- The pivot between a caravan's drawbar tower and the trolley under it. It swivels fully and tilts 15 degrees.
- Datum: centre of the ball, z up.
- Housing: a spherical hollow of 35.1 mm, with a bronze seat below and a steel upper half whose mouth is 32.6 mm wide at z 6.5. The seat is open at the bottom, 27 mm wide.
- Above it lies a ring with a conical bore, from 34 mm at z 6.5 to 40 mm at z 22.
- Round housing and ring stands a socket, 60 mm wide, with its rim at z 24. The collar meets this rim half a degree past full tilt.
- Tower: a collar with its flat underside at z 31 and an M16 thread, 19 mm deep. It must be possible to tighten and undo it by hand tool.
- Loads: 2,950 N down, 2.5 kN sideways; at the tilt stop, 15 kN up.
- Greased, but damp.
- 2,000 a year.

What limits this stud is the thread, not the ball. Its relief is 13 mm thick. If that section took the whole side load, 2.5 kN x 35 mm gives 405 MPa, and the 15 kN lift adds 113. Quenched and tempered 42CrMo4 carries that; mild steel would not. In service the 25 mm shoulder, pulled tight against the collar, takes much of the bending.

The stud is turned from both ends. The 35 mm ball is then induction-hardened, ground and hard-chromed, so that it slides on bronze without rusting. It is cut flat 13 mm below its centre, where the open seat no longer supports it while the tower is upright. Past 8 degrees of tilt one side of the flat's edge slides onto the bronze, by 2 mm at full tilt. The edge is drawn sharp, and must be rounded by 0.5 mm before the ball is chromed.

The neck is 25 mm thick. At full tilt it passes the ring's upper edge by 1.1 mm. Two flats, 22 mm apart and 16 mm high, take a spanner just under the shoulder. It must be a thin one: the socket's rim leaves it 7 mm under the collar, or the ring 9 mm once the tower is lifted out. Thread and relief are 18 mm long together, and so end inside the collar.

The model, in CadQuery:

```python
"""Ball stud."""

import math

import cadquery as cq

SIDES = (-1, 1)
BALL_D = 35
BALL_Z = 188
BALL_CUT = 13
STUD_NECK, STUD_FLATS, STUD_THREAD, STUD_THREAD_L = 25, 22, 16, 18
COLLAR_Z = 219
STUD_SHOULDER, STUD_FLAT_H, STUD_RELIEF = COLLAR_Z - BALL_Z, 16, (13, 4)

end, core = STUD_SHOULDER + STUD_THREAD_L, STUD_RELIEF[0] / 2
cut_r = math.sqrt((BALL_D / 2) ** 2 - BALL_CUT**2)
neck_z = math.sqrt((BALL_D / 2) ** 2 - (STUD_NECK / 2) ** 2)

# Ball, neck, relief and thread in one half section
stud = (
    cq.Workplane("XZ")
    .moveTo(0, -BALL_CUT)
    .lineTo(cut_r, -BALL_CUT)
    .threePointArc((BALL_D / 2, 0), (STUD_NECK / 2, neck_z))
    .lineTo(STUD_NECK / 2, STUD_SHOULDER)
    .lineTo(core, STUD_SHOULDER)
    .lineTo(core, STUD_SHOULDER + STUD_RELIEF[1])
    .lineTo(STUD_THREAD / 2, STUD_SHOULDER + STUD_RELIEF[1])
    .lineTo(STUD_THREAD / 2, end - 1.5)
    .lineTo(STUD_THREAD / 2 - 1.5, end)
    .lineTo(0, end)
    .close()
    .revolve(360, (0, 0), (0, 1))
)

# Spanner flats
flats = (
    cq.Workplane("XY", origin=(0, 0, STUD_SHOULDER))
    .pushPoints([(0, side * (STUD_FLATS / 2 + 3)) for side in SIDES])
    .rect(BALL_D, 6)
    .extrude(-STUD_FLAT_H)
)

result = stud.cut(flats)
```
